- Links a ball nut to the carriage that it drives.
- Datum: the screw's axis, at the face on which the nut's flange seats.
- Nut: body 28 mm in diameter, reaching 47 mm past the datum; flange 48 mm wide, flattened to 40 mm high, with six M5 screws on a 38 mm circle at 0, 45, 135, 180, 225 and 315°, entering 10 mm.
- Carriage: flat underside 24 mm above the axis. Four M5 screws come down through it, 8 and 32 mm past the datum and 20.5 mm to either side, entering 9.5 mm.
- Force: 140 N along the axis, either way, when the drive stalls.
- Room: 65 mm wide, 30 mm below the axis, and no longer than the nut's body.
- The axis must run parallel with the carriage's underside, or the nut binds.
- 150 a year.

Parallelism between bore and top face matters most. The housing is therefore one block of 6061, milled so that the nut's seat, its flange face and the top are cut in one set-up.

The block is 40 mm long, 52 mm wide and 46 mm high. It reaches 22 mm below the axis, so the 40 mm high flange has full backing. The 28 mm bore runs right through, with a 0.5 mm lead-in at each end, and leaves 8 mm of metal below and 12 mm at each side. The nut's last 7 mm stand free.

The load is small. The 140 N act 24 mm below the carriage, a moment of 3.4 N·m. The screw rows are 24 mm apart, so the row that is pulled takes 140 N, or 70 N per M5 screw. All threads are 11 mm deep, which covers the 10 and 9.5 mm of engagement.

The part in build123d (millimetres):

```python
"""Nut housing."""

import math
from build123d import *

UP = (0, 0, 1)
DOWN = (0, 0, -1)
RIGHT = (1, 0, 0)
ABOVE = (Align.CENTER, Align.CENTER, Align.MIN)
PITCH = {2: 0.4, 3: 0.5, 4: 0.7, 5: 0.8, 6: 1}
THREAD_L = {2: 6.5, 3: 7, 4: 8, 5: 11, 6: 12}
LEAD_IN = 0.5
BEAM_Z = 94
RUNNER_H = 16
SCREW_Z = 86
CARRIAGE_Z = BEAM_Z + RUNNER_H
NUT_D = 28
NUT_HOLES = [(19 * math.cos(math.radians(a)), 19 * math.sin(math.radians(a))) for a in (0, 45, 135, 180, 225, 315)]
HOUSING_L, HOUSING_W, HOUSING_DROP, HOUSING_SCREWS = 40, 52, 22, [(x, y) for x in (8, 32) for y in (-20.5, 20.5)]


def facing(at, way):
    """A place whose z points along way; on an upright face its y points up."""
    return Plane(at, RIGHT if way in (UP, DOWN) else Vector(UP).cross(Vector(way)), way).location


def block(x, y, z, mode=Mode.ADD):
    """A box; each size is a width about zero, or a pair of ends."""
    spans = [span if isinstance(span, tuple) else (-span / 2, span / 2) for span in (x, y, z)]
    with Locations(tuple((low + high) / 2 for low, high in spans)):
        Box(*(high - low for low, high in spans), mode=mode)


def turned(*profile, mode=Mode.ADD):
    """A body of revolution about z through (radius, height) corners."""
    with BuildSketch(Plane.XZ) as section:
        Polygon(*profile, align=None)
    revolve(section.sketch, Axis.Z, mode=mode)


def drill(places, way, d, depth):
    with Locations(*[facing(at, way) for at in places]):
        Cylinder(d / 2, depth, align=ABOVE, mode=Mode.SUBTRACT)


def tap(places, way, m, depth=None):
    """Blind threads, the core drilled three pitches deeper."""
    depth = depth or THREAD_L[m]
    drill(places, way, m - PITCH[m], depth + 3 * PITCH[m])
    drill(places, way, m, depth)


def bore(places, way, d, depth):
    """A seat through a wall, with a lead-in at each end."""
    with BuildPart(mode=Mode.PRIVATE) as seat:
        turned((0, 0), (d / 2 + LEAD_IN, 0), (d / 2, LEAD_IN), (d / 2, depth - LEAD_IN), (d / 2 + LEAD_IN, depth), (0, depth))
    with Locations(*[facing(at, way) for at in places]):
        add(seat.part, mode=Mode.SUBTRACT)


top = CARRIAGE_Z - SCREW_Z
with BuildPart() as housing:
    block((0, HOUSING_L), HOUSING_W, (-HOUSING_DROP, top))
    bore([(0, 0, 0)], RIGHT, NUT_D, HOUSING_L)  # seat of the nut's body, H7
    tap([(0, y, z) for y, z in NUT_HOLES], RIGHT, 5)
    tap([(x, y, top) for x, y in HOUSING_SCREWS], DOWN, 5)

result = housing.part
```
